Two of these parts, 192 mm apart, form the sides of the bracket that pitches a manipulator's tool. Measured from the pitch pin, forward and up, a second pin for the driving links lies at 293 and 156 mm; both pins are 40 mm and must not turn. Three 20 mm cross webs, which carry the tool below, start 130, 343 and 400 mm forward and at the sides reach down to 195 mm below the pitch pin, and the two front ones also pass over the side's upper edge, 10 mm above that pin's level, to a cylinder outside. The links load each side with about 62 kN, nearly straight forward or back, outdoors among brush and rubble, and 24 parts a year are needed.

The part ties two pins and three webs together in one plane, so it is a flat plate: 15 mm S355, laser cut, with both pin holes bored and the webs welded on.

The link pin's eye has a radius of 38 mm. Its net section is (76 - 40) × 15 = 540 mm², and 62 kN put 115 MPa on it; the pressure in the hole is 62,000 / (40 × 15) = 103 MPa. The pitch pin's eye has a radius of 45 mm.

The links' force also bends the neck below the link pin, and this sets the place of the hollow behind it. With the hollow's centre 190 mm forward, the neck would be 93 mm wide at 91 mm below that pin, and 62,000 × 91 / (15 × 93² / 6) = 261 MPa would leave a factor of only 1.36 to the yield of S355, where a load that reverses among rubble wants at least 1.5. The centre therefore lies 150 mm forward: the neck is 133 mm wide there, and 62,000 × 91 / (15 × 133² / 6) = 128 MPa leave a factor of 2.8. In a sharp inner corner at the neck's foot, 332 mm forward, a crack could start, so the corner has a radius of 10 mm, which ends 1 mm short of the web.

The lower edge lies 197 mm below the pitch pin, so that the webs can be welded right down to their lower corners. Between 342 and 420 mm forward the upper edge is flat, level with the pitch pin: the two front webs cross there with 10 mm to spare. That also lets one shape serve on both sides.

An M8 thread 31 mm from the middle of each pin takes a keeper screw, and three 6.5 mm holes locate the plate in the welding jig.

The part in CadQuery (millimetres):

```python
"""Cradle side."""

import math
import cadquery as cq


def turned(point, angle, about=(0, 0)):
    """A point of a frame that stands at `about` and is turned by `angle`."""
    c, s = math.cos(math.radians(angle)), math.sin(math.radians(angle))
    return (about[0] + point[0] * c - point[1] * s, about[1] + point[0] * s + point[1] * c)


WRIST_PIN = 40
KEEPER_OFF = 11
M8 = 8
ORIGIN = (0, 0)
PITCH_EAR = (293, 156)
JIB_T = 15
TOOLING_HOLE = 6.5
PITCH_KEEPERS = (-20, -100)


def heading(a, b):
    return math.degrees(math.atan2(b[1] - a[1], b[0] - a[0]))


def keeper(point, pin, angle=0):
    return turned((pin / 2 + KEEPER_OFF, 0), angle, point)


def lobes(circles):
    """The outline that a string takes, counter-clockwise round circles (x, y, radius) and corners (x, y); a negative radius is a hollow."""
    circles = [(*c, 0)[:3] for c in circles]
    normals = [heading(a, b) - math.degrees(math.acos((a[2] - b[2]) / math.dist(a[:2], b[:2]))) for a, b in zip(circles, [*circles[1:], circles[0]])]
    arcs = []
    for circle, first, second in zip(circles, [normals[-1], *normals], normals):
        sweep_angle = (second - first) % 360 - (360 if circle[2] < 0 else 0)
        arcs.append([turned((circle[2], 0), first + sweep_angle * k / 2, circle) for k in range(3)])
    outline = cq.Workplane("XY").moveTo(*arcs[-1][2])
    for circle, (start, middle, end) in zip(circles, arcs):
        outline = outline.lineTo(*start)
        if circle[2]:
            outline = outline.threePointArc(middle, end)
    return outline.close()


result = (
    lobes([(0, 0, 45), (135, -182, 15), (405, -182, 15), (420, 0), (342, 10, -10), (*PITCH_EAR, 38), (150, 90, -55)])  # the small hollow rounds the corner at the neck's foot
    .pushPoints([ORIGIN, PITCH_EAR])
    .circle(WRIST_PIN / 2)
    .pushPoints([keeper(point, WRIST_PIN, angle) for point, angle in zip((ORIGIN, PITCH_EAR), PITCH_KEEPERS)])
    .circle(M8 / 2)
    .pushPoints([(90, -50), (280, 50), (320, -120)])
    .circle(TOOLING_HOLE / 2)
    .extrude(JIB_T)
)
```
